A valve cabinet, 250 × 300 mm, needs its door. The datum is the cabinet's front frame. A sheet-metal rim round the opening stands 18 mm forward of it, and the door should close on that rim through a 5 mm foam gasket that is pressed by 1 to 2 mm.

The hinge is on one long side. Its axis is 14.5 mm in front of the frame and 8.5 mm in from the cabinet's side. Two lugs carry it; their outer faces are 2 mm inside the cabinet's top and bottom. They are swan necks, 9 mm wide at the axis, and turn back to the frame only 13 mm further in, so that a lip on the door's side can swing through behind the axis. Shoulder screws, 5 mm across, enter the lugs from above and below. The door opens by 100 degrees.

A quarter-turn lock, whose threaded neck is 20 mm across (M20 × 1), needs a round hole, 72 mm from the door's middle toward the free side and 155 mm up from its lower edge. Workshop air, 20 a year.

A flat sheet would bend away from the gasket, so the door is a shallow tray: 1.5 mm DC01 with 16 mm lips on all four sides. It covers the cabinet's full 250 × 300 mm.

Its face lies 23 mm in front of the frame. Taking off 1.5 mm of sheet and 5 mm of foam leaves 16.5 mm, and the rim stands at 18, so the gasket is pressed by 1.5 mm. The lips end 7 mm short of the frame.

The top and bottom lips also serve as hinge leaves. They pass just outside the lugs, with 0.5 mm between, and each has a 5.3 mm hole for the shoulder screw. This hole is 8.5 mm from the face and from the side, close to the folds. Cut in the flat it would be pulled oval, so it is drilled after bending. The lock's hole is cut by laser with the blank. The door is powder-coated. At 20 mm the lock's hole would leave the neck no play, and a coat of 0.08 mm all round would make it about 0.16 mm too small. So it is cut at 20.5 mm, which leaves about 0.34 mm of play once coated.

The model, in CadQuery:

```python
"""Door. Its face lies on z = 0; seen from inside, the hinge is toward +x."""

import math

import cadquery as cq

SHEET_T, SHEET_R, CORNER_GAP = 1.5, 1.5, 0.1
BOX_W, BOX_H, BOX_DEPTH, DOOR_LIP, DOOR_GAP = 250, 300, 115, 16, 7
DOOR_Y = BOX_DEPTH + DOOR_GAP + DOOR_LIP
HINGE_IN = 8.5
HINGE_Y = 129.5
HINGE_HOLE = 5.3
LOCK_AT = (72, 155)
LOCK_HOLE = 20.5  # the lock's neck is 20; the rest is for the coat and some play
UP = (True, True, False)


def tray(length, width, depth):
    """Sheet with its floor on z = 0 and its sides folded up; they meet corner to corner."""
    bend = SHEET_R + SHEET_T
    mid = math.sqrt(0.5)
    part = cq.Workplane("XY").box(length - 2 * bend, width - 2 * bend, SHEET_T, centered=UP)
    for angle in (0, 90, 180, 270):
        out, along = (length / 2, width / 2) if angle % 180 == 0 else (width / 2, length / 2)
        fold = (
            cq.Workplane("XZ", origin=(out - bend, 0, bend))
            .moveTo(0, -bend)
            .threePointArc((bend * mid, -bend * mid), (bend, 0))
            .lineTo(SHEET_R, 0)
            .threePointArc((SHEET_R * mid, -SHEET_R * mid), (0, -SHEET_R))
            .close()
            .extrude(along - bend, both=True)
        )
        wall = cq.Workplane("XY", origin=(out - SHEET_T / 2, 0, bend)).box(
            SHEET_T, 2 * (along - SHEET_T - CORNER_GAP), depth - bend, centered=UP
        )
        part = part.union(fold.union(wall).rotate((0, 0, 0), (0, 0, 1), angle))
    return part


lock_hole = (
    cq.Workplane("XY")
    .center(-LOCK_AT[0], LOCK_AT[1] - BOX_H / 2)
    .circle(LOCK_HOLE / 2)
    .extrude(SHEET_T)
)
hinge_holes = (
    cq.Workplane("XZ")
    .center(BOX_W / 2 - HINGE_IN, DOOR_Y - HINGE_Y)
    .circle(HINGE_HOLE / 2)
    .extrude(BOX_H, both=True)
)

result = tray(BOX_W, BOX_H, DOOR_LIP).cut(lock_hole).cut(hinge_holes)
```
